- Base of a battery pack that is set on a toy quadcopter's deck, pushed 5 mm forward and locked; a thumb frees it with at most 20 N.
- Datum, in mm, pack locked: centre line; y = 0 midway between rotors, +y forward; z from the ground.
- Deck: top z = 8.4, 0.7 thick. Openings reach x = ±12.85 at y 6.5 to 16.5 and −27 to −14.5; their rear 5 mm reach ±13.9. Behind them a channel, 9 wide, lies at z = 7.15. Two air openings, x = ±1.3 to ±12.85, at y −11.9 to −1.2. Catch holes, 4 wide: y 7.75 to 10 (locked), 2.75 to 5 (open).
- Deck header: 6.8 wide, z 7.4 to 11.4, y −28.3 to −21.8. The pack's socket faces it at y = −24.8; a charging header enters from below.
- Cell: 25 x 42 x 6, front y = 17.8, underside z = 10.4; behind y = −14.2 there is only its protection board, underside z = 12.8. A foam pad, 10 x 16, centred at y = −2.5, holds the cell off the floor; the cell warms and swells.
- Lid: rim z = 11, 31.6 wide, y −34.8 to 20.5, with a nose 15.6 wide to y = −37.8; hooks at y = −8.7, barbs x = ±14.3, z = 10; screws 1.4 x 4 at (0, 21), (±12.7, −31.7).
- Yearly need: 100,000.

Locking needs a spring, and PP lets me mould it into the floor. The general wall is 0.7 mm.

Four rails drop through the wide ends of the deck's openings. Pushed forward, their toes lie about 0.85 mm under the deck's edges, with 0.15 mm of play. The front rails stop at the end of their openings.

The catch is a tongue 9.6 mm long and 10 mm wide, with a 0.6 mm nib. Its 30 degree front slope rides over the deck easily, and its 60 degree rear slope holds until a thumb pulls. The tongue thins from 1.1 mm at the root to 0.55 mm at the tip, which leaves about 0.6 mm under the cell when it lifts.

A tunnel in the underside takes the deck's header. It runs 9.5 mm ahead of the socket, so the header clears the socket's face when the pack is drawn back. Ribs locate the cell, and eight floor openings cool it, though the deck covers three quarters of the pair at y = 1.

Slots over the toes let straight blades of the mould form them.

CAD program (CadQuery, mm):

```python
"""Battery tray."""

import math
import cadquery as cq

WALL = 0.7  # the tray's general wall, and the deck's thickness
DRAFT, SHUT_OFF = 1, 3  # degrees: on walls, and where one half of a mould shuts on the other
LEAD_IN = 0.3
SIDES = (1, -1)
DECK = 8.4  # top of the deck that carries the battery pack
CLEAR_HOLE = 1.6
BOSS_RECESS = 3
COVER_WALL = 0.9
COVER_W, COVER_FRONT, COVER_REAR, COVER_CORNER = 31.6, 20.5, -34.8, 5
COVER_RIM = 11
COVER_TOP = 17.3
NOSE_W = 15.6
NOSE_REAR = -37.8
NOSE_CORNER = 3.6
PACK_SCREWS = [(0, 21), (12.7, -31.7), (-12.7, -31.7)]
PACK_SEAT = COVER_RIM - COVER_WALL
HOOK_Y = -8.7
HOOK_W = 6
HOOK_BARB, HOOK_PLAY = 0.6, 0.1
FLOOR = DECK + WALL
RAIL_X, RAIL_YS, RAIL_L, RAIL_T, RAIL_TOE, RAIL_PLAY, RAIL_LEAD = 12.7, (14, -19.5), 5, 0.9, 1, 0.15, 0.2  # x of the shank's outer face, y of the middles
CATCH_ROOT, CATCH_TIP, CATCH_W, CATCH_T, CATCH_SLIT = 17, 7.4, 10, 1.1, 1  # a tongue in the floor
CATCH_TAPER = 8  # its top falls over this length to the floor's level at the tip, so that it lifts clear of a swollen cell
CATCH_FOOT = DECK + 0.15
CATCH_Y, CATCH_NIB, CATCH_HOLD, CATCH_LEAD = 7.7, (3.6, 0.6), 60, 30  # the nib's rear foot, its width and height, and its two slopes
TRAY_VENT_X, TRAY_VENT_YS, TRAY_VENT = 9.1, (11.5, 1, -9.5, -20), (4, 8.7)
LOCATOR_PLAY, LOCATOR_H, LOCATOR_LEAD = 0.12, 1.3, 0.7  # ribs that lead the cover onto the tray
CELL_L, CELL_W, CELL_T, CELL_SEAM, CELL_FRONT = 32, 20, 6, 1.5, 17.8
WRAP_L = 9.8
CELL_BOARD = (25, 7.5, 2.6)
CELL_Z = COVER_TOP - COVER_WALL - CELL_T
CELL_REAR = CELL_FRONT - CELL_L - WRAP_L
CELL_PLAY, WRAP_PLAY = 0.4, 0.2
CELL_GUIDES = [(CELL_W / 2 + CELL_SEAM + CELL_PLAY, 8), (CELL_BOARD[0] / 2 + CELL_PLAY, -15)]  # faces of the ribs beside the pouch and its board
CELL_STOP_X, GUIDE_T, GUIDE_L = 7.5, 0.85, 2.4  # x of the ribs before it
POLE_Z = 9.4
CONTACT_REAR = -35.4
JACK_W = 5.6
JACK_H = 2.8
JACK_FACE = -24.8
JACK_NOSE = 4.7
GRIP_W = 6.8
GRIP_L = 2.5
MATED = 3.5
HEADER_MOUTH = JACK_FACE - MATED
TUNNEL_W, TUNNEL_TOP, TUNNEL_ROOF, TUNNEL_FRONT, JACK_PLAY = 7.7, 11.7, 0.8, -15.3, 0.15  # the header, or the charging plug, lies in a tunnel under the tray
TUNNEL_REAR = HEADER_MOUTH - 0.2
TROUGH_Z = POLE_Z - JACK_H / 2 - WALL  # underside of the trough that holds the socket
TROUGH_W = GRIP_W + 2 * (JACK_PLAY + WALL)


def both(points):
    """The points of the right half, and their mirror images."""
    return [(s * p[0], *p[1:]) for s in SIDES for p in points]


def polar(r, angle, about=(0, 0)):
    return about[0] + r * math.cos(math.radians(angle)), about[1] + r * math.sin(math.radians(angle))


def stud(at, d, z0, z1, draft=DRAFT):
    """A drafted round, d across at z0 and narrowing toward z1."""
    far = d / 2 - abs(z1 - z0) * math.tan(math.radians(draft))
    return cq.Solid.makeCone(d / 2, far, abs(z1 - z0), cq.Vector(at[0], at[1], z0), cq.Vector(0, 0, z1 - z0))


def block(at, width, length, z0, z1, corner=0, turn=0, draft=DRAFT):
    """A drafted block, width by length at z0 and narrowing toward z1."""
    lean, ends = abs(z1 - z0) * math.tan(math.radians(draft)), []
    for z, less in ((0, 0), (z1 - z0, lean)):
        end = cq.Sketch().rect(width - 2 * less, length - 2 * less)
        if corner:
            end = end.vertices().fillet(corner - less)
        ends.append(end.moved(cq.Location(cq.Vector(0, 0, z))))
    plane = cq.Plane(origin=(at[0], at[1], z0), xDir=(*polar(1, turn), 0), normal=(0, 0, 1))
    return cq.Workplane(plane).placeSketch(*ends).loft(ruled=True)


def body_plan(less, z):
    """The pack's outline at height z, without its nose, drawn in by less."""
    plan = (
        cq.Sketch()
        .rect(COVER_W - 2 * less, COVER_FRONT - COVER_REAR - 2 * less)
        .vertices("<Y")
        .fillet(COVER_CORNER - less)
    )
    return cq.Workplane("XY", origin=(0, (COVER_FRONT + COVER_REAR) / 2, z)).placeSketch(plan)


def nose(less, z):
    """The pack's rear nose, drawn in by less, from the rim to height z."""
    return block((0, NOSE_REAR + less + 5), NOSE_W - 2 * less, 10, COVER_RIM, z, corner=NOSE_CORNER - less, draft=SHUT_OFF)


def radial(at, way, inner, outer, width, z0, z1):
    """A drafted block between two radii, on a line that leaves the point at in this direction."""
    return block(polar((inner + outer) / 2, way, at), outer - inner, width, z0, z1, turn=way)


def tunnel(more=0):
    """The hollow under the tray in which the header, or the charging plug, meets the socket; with more, its walls and roof."""
    # The roof ends before the socket, which is laid in from above
    rear, foot, top = (JACK_FACE + 0.2, FLOOR, TUNNEL_TOP + TUNNEL_ROOF) if more else (TUNNEL_REAR, TROUGH_Z, TUNNEL_TOP)
    return block((0, (rear + TUNNEL_FRONT + more) / 2), TUNNEL_W + 2 * more, TUNNEL_FRONT + more - rear, foot - 0.1, top, draft=2.1)


def locators():
    """Place, direction and length of the ribs that lead the cover on: beside the cell, before it, and at the rear wall. Each ends at the wall."""
    side, front, rear = COVER_W / 2 - COVER_WALL, COVER_FRONT - COVER_WALL, COVER_REAR + COVER_WALL
    right = [((side, y), 0, side - x - 0.3) for x, y in CELL_GUIDES] + [((CELL_STOP_X, front), 90, 1), ((NOSE_W / 2 + 0.8, rear), -90, 1.6)]
    return right + [((-x, y), 180 - way, length) for (x, y), way, length in right]


def cell_ribs():
    """Ribs on the tray round the cell."""
    found = [block(at, GUIDE_T + 0.05, GUIDE_L, FLOOR - 0.1, CELL_Z + CELL_T / 2 + 0.8, draft=0.7) for at in both([(x + GUIDE_T / 2, y) for x, y in CELL_GUIDES])]
    found += [block(at, GUIDE_L, GUIDE_T, FLOOR - 0.1, CELL_Z + 2.5, draft=0.7) for at in both([(CELL_STOP_X, CELL_FRONT + WRAP_PLAY + GUIDE_T / 2)])]
    return found + [block(at, 2, GUIDE_T + 0.05, FLOOR - 0.1, CELL_Z + CELL_T - 2, draft=0.7) for at in both([(TUNNEL_W / 2 + 1.3, CELL_REAR - WRAP_PLAY - GUIDE_T / 2)])]


def catch_nib():
    """Under the tongue's tip: a long slope rides over the deck, and a steep one holds the pack in its place."""
    width, height = CATCH_NIB
    hold, lead = (height / math.tan(math.radians(angle)) for angle in (CATCH_HOLD, CATCH_LEAD))
    end = CATCH_Y + hold + 0.4 + lead
    points = [(CATCH_Y - 0.05, CATCH_FOOT), (CATCH_Y, DECK), (CATCH_Y + hold, DECK - height), (end - lead, DECK - height), (end, DECK), (end + 0.2, CATCH_FOOT)]
    return cq.Workplane("YZ").polyline(points).close().extrude(width / 2, both=True)


def catch_back():
    """The tongue's back stands above the floor at its root, and slopes down to it at the tip.."""
    top = CATCH_FOOT + CATCH_T
    rise = top - FLOOR
    back = block((0, (CATCH_TIP + COVER_FRONT) / 2), CATCH_W - 0.1, COVER_FRONT - CATCH_TIP - 0.1, FLOOR - 0.05, top, draft=SHUT_OFF)
    above = (
        cq.Workplane("YZ")
        .polyline([(CATCH_TIP - CATCH_TAPER, FLOOR - rise), (CATCH_TIP + 2 * CATCH_TAPER, FLOOR + 2 * rise), (CATCH_TIP - CATCH_TAPER, FLOOR + 2 * rise)])
        .close()
        .extrude(CATCH_W, both=True)
    )
    return back.cut(above)


def tray_skin():
    """The tray's outside, with all that stands past its rim.."""
    toe = DECK - WALL - RAIL_PLAY
    skin = (
        body_plan(0, COVER_RIM)
        .extrude(DECK - COVER_RIM, taper=DRAFT)
        .faces("<Z")
        .edges()
        .fillet(0.5)
        .union(nose(0, DECK))
        .union(stud(PACK_SCREWS[0], BOSS_RECESS + 2 * WALL + 0.2, COVER_RIM, DECK))
        .union(block((0, (TUNNEL_REAR + NOSE_REAR + 0.9) / 2), TROUGH_W + 0.1, TUNNEL_REAR - NOSE_REAR - 0.9, DECK + 0.1, TROUGH_Z, draft=2))
    )
    for at in both([(RAIL_X + (RAIL_TOE - RAIL_T) / 2, y) for y in RAIL_YS]):
        skin = skin.union(block(at, RAIL_T + RAIL_TOE, RAIL_L, DECK + 0.1, toe - RAIL_T))
    skin = skin.cut(block((0, (CATCH_TIP + CATCH_ROOT) / 2), CATCH_W + CATCH_SLIT, CATCH_ROOT - CATCH_TIP + CATCH_SLIT, DECK - 0.1, CATCH_FOOT, draft=30))
    for part in [catch_nib(), tunnel(WALL), *cell_ribs()]:
        skin = skin.union(part)
    for at, way, length in locators():
        rib = radial(at, way, -length, -LOCATOR_PLAY, GUIDE_T, COVER_RIM, COVER_RIM + LOCATOR_H)
        outermost = cq.selectors.DirectionMinMaxSelector(cq.Vector(*polar(1, way), 0))
        skin = skin.union(rib.faces(">Z").edges(outermost).chamfer(LOCATOR_LEAD))

    cuts = [tunnel()]
    cuts += [stud(at, BOSS_RECESS + 0.1, DECK - 0.1, PACK_SEAT, 3) for at in PACK_SCREWS]
    # Each of the cover's hooks passes through a notch in the wall, and catches in a pocket under it
    ledge = COVER_W / 2 - COVER_WALL - HOOK_PLAY
    cuts += [block(at, 4, HOOK_W + 0.4, DECK - 0.1, top, draft=SHUT_OFF) for x, top in ((ledge, COVER_RIM + 0.1), (ledge - HOOK_BARB - 0.1, PACK_SEAT)) for at in both([(x + 1.85, HOOK_Y)])]
    slits = [(at, CATCH_SLIT + 0.1, CATCH_ROOT - CATCH_TIP + CATCH_SLIT) for at in both([((CATCH_W + CATCH_SLIT) / 2, (CATCH_ROOT + CATCH_TIP - CATCH_SLIT) / 2)])]
    slits += [((0, CATCH_TIP - CATCH_SLIT / 2), CATCH_W + CATCH_SLIT, CATCH_SLIT)]
    cuts += [block(*slit, DECK - 0.05, FLOOR, draft=SHUT_OFF) for slit in slits]
    cuts += [block(at, *TRAY_VENT, DECK - 0.1, FLOOR, corner=1.2, draft=SHUT_OFF) for at in both([(TRAY_VENT_X, y) for y in TRAY_VENT_YS])]
    for tool in cuts:
        skin = skin.cut(tool)
    return skin


def tray_room():
    """All that the core forms in the tray.."""
    seat, grip = POLE_Z - JACK_H / 2, JACK_FACE - JACK_NOSE
    inside, rear = COVER_W / 2 - COVER_WALL, CONTACT_REAR - 0.6
    room = body_plan(WALL, COVER_RIM).extrude(FLOOR - COVER_RIM, taper=DRAFT).union(nose(WALL, FLOOR))

    standing = [catch_back()]
    standing += [stud(at, BOSS_RECESS + 2 * WALL + 0.15, FLOOR - 0.1, COVER_RIM, 2) for at in PACK_SCREWS]
    standing += [block(at, 4, HOOK_W + 0.4 + 2 * WALL, FLOOR - 0.1, COVER_RIM) for at in both([(inside - HOOK_BARB - WALL + 1.7, HOOK_Y)])]
    standing += [radial(at, way, -length - 0.05, 0.5, GUIDE_T + 0.1, FLOOR - 0.1, COVER_RIM) for at, way, length in locators()]
    walls = block((0, (grip + JACK_PLAY + TUNNEL_FRONT + WALL) / 2 - 0.05), TUNNEL_W + 2 * WALL - 0.02, TUNNEL_FRONT + WALL - grip - JACK_PLAY, FLOOR - 0.1, COVER_RIM, draft=2.1)
    standing += [walls, tunnel(WALL), *cell_ribs()]
    for part in standing:
        room = room.cut(part)

    # The socket's grip lies between the tunnel's end wall and a rib that also parts the solder cups
    room = (
        room.union(block((0, (rear + grip + JACK_PLAY) / 2), GRIP_W + 2 * JACK_PLAY + 0.1, grip + JACK_PLAY - rear, COVER_RIM, seat))
        .union(block((0, grip + 0.5), JACK_W + 2 * JACK_PLAY + 0.1, 2, COVER_RIM, seat).cut(tunnel()))
        .cut(block((0, (NOSE_REAR + grip - GRIP_L - JACK_PLAY) / 2), GUIDE_T + 0.05, grip - GRIP_L - JACK_PLAY - NOSE_REAR, seat - 0.1, COVER_RIM, draft=0.7))
    )
    for at in PACK_SCREWS:
        room = room.union(stud(at, CLEAR_HOLE + 0.05, COVER_RIM, PACK_SEAT))
    for y in RAIL_YS:
        blade = rail_window(y)
        room = room.union(blade).union(blade.mirror("YZ"))
    return room


def rail_window(y):
    """The way of the mould's blade through the tray's floor, down to the toe of a right rail, whose front end slopes as a lead-in."""
    toe, front = DECK - WALL - RAIL_PLAY, y + RAIL_L / 2
    blade = block((RAIL_X + RAIL_TOE / 2 + 0.13, y), RAIL_TOE + 0.4, RAIL_L + 0.4, FLOOR + 0.1, toe - 2 * LEAD_IN, draft=2.1)
    below = (
        cq.Workplane("YZ")
        .polyline([(y - RAIL_L, toe), (y - RAIL_L, 0), (front + 1, 0), (front + 1, toe - 2 * RAIL_LEAD), (front - 1, toe)])
        .close()
        .extrude(COVER_W, both=True)
    )
    return blade.cut(below)


result = tray_skin().cut(tray_room())
```
